This is the closing member of a DN50 butterfly valve: it turns a quarter turn in a 53 mm rubber bore and, shut, holds back 10 bar of water, oil or air, with up to 32 Nm through its drive if it jams. From its centre along the stem axis, the rubber has sealing flats 24 mm across at 24.2 mm each way, and the stem, which enters from above, is 14 mm round down to -2, a 10 mm square with corners turned to 13.2 from -3 to -21.5, and a 10 mm pivot below -24.5. It must swing clear inside 53 mm pipes beyond a 43 mm wide body, and 3,000 are made a year.

Wetted all over, the disc is cast in 316. Its rim is ground as a 54 mm sphere, which squeezes the rubber 0.5 mm a side. The edges are rounded by 2 mm, leaving a land little more than 1 mm wide that wedges the rubber aside instead of scraping it.

The hub is 22 mm thick and 50 mm long, so each end presses 0.8 mm into its flat. The blade is 5.2 mm thick to fill in a sand mould. Strength needs less: over the 16 mm from hub to rim, 10 bar bends it at 128 ÷ (5.2² ÷ 6) = 28 MPa.

A 14 mm bore from above ends 5 mm past the centre, and a 10 mm square runs on through the lower hub. It is broached through a 10.2 mm pilot, so the broach cuts only corners and comes out at the open end.

The model, in build123d:

```python
"""Disc."""

from math import radians, tan
from build123d import *

DRILL_POINT = 140
DISC_D, HUB_D, HUB_L = 54, 22, 50
BLADE_T = 5.2  # thick enough to fill in a sand mould
EDGE_R = 2  # rounds the rim to a narrow land that wedges the rubber aside
STEM_D = 14
DISC_SQUARE = 10
DISC_SQUARE_R = 0.5
DISC_PILOT = 10.2
DISC_BORE_END = -5
LEAD_IN = 0.5


def turned(*points):
    """A profile of (radius, z) revolved about Z."""
    with BuildPart() as part:
        with BuildSketch(Plane.XZ):
            Polygon(*points, align=None)
        revolve(axis=Axis.Z)
    return part.part


def point_length(d):
    return d / 2 / tan(radians(DRILL_POINT / 2))


def drilled(d, depth):
    return turned((0, 0), (0, -depth - point_length(d)), (d / 2, -depth), (d / 2, 0))


def disc_section():
    with BuildSketch() as section:
        Rectangle(BLADE_T, 2 * DISC_D)
        Circle(HUB_D / 2)
        fillet(vertices().filter_by(lambda v: 1 < abs(v.Y) < HUB_D), 4)
    return section.sketch


def disc_blank(d, length):
    """Blade and hub, trimmed to a sphere."""
    with BuildPart() as disc:
        extrude(disc_section(), amount=length / 2, both=True)
        Sphere(d / 2, mode=Mode.INTERSECT)
    return disc.part


with BuildPart() as disc:
    add(disc_blank(DISC_D, HUB_L + 2))
    fillet(faces().filter_by(GeomType.SPHERE).edges().filter_by_position(Axis.Z, -HUB_L / 2, HUB_L / 2), EDGE_R)
    Cylinder(DISC_D, HUB_L, mode=Mode.INTERSECT)
    with Locations((0, 0, HUB_L / 2)):
        add(drilled(STEM_D, HUB_L / 2 - DISC_BORE_END), mode=Mode.SUBTRACT)
        CounterSinkHole(DISC_PILOT / 2, STEM_D / 2 + LEAD_IN, counter_sink_angle=90)
    with BuildSketch():
        RectangleRounded(DISC_SQUARE, DISC_SQUARE, DISC_SQUARE_R)
    extrude(amount=-HUB_L, mode=Mode.SUBTRACT)

result = disc.part
```
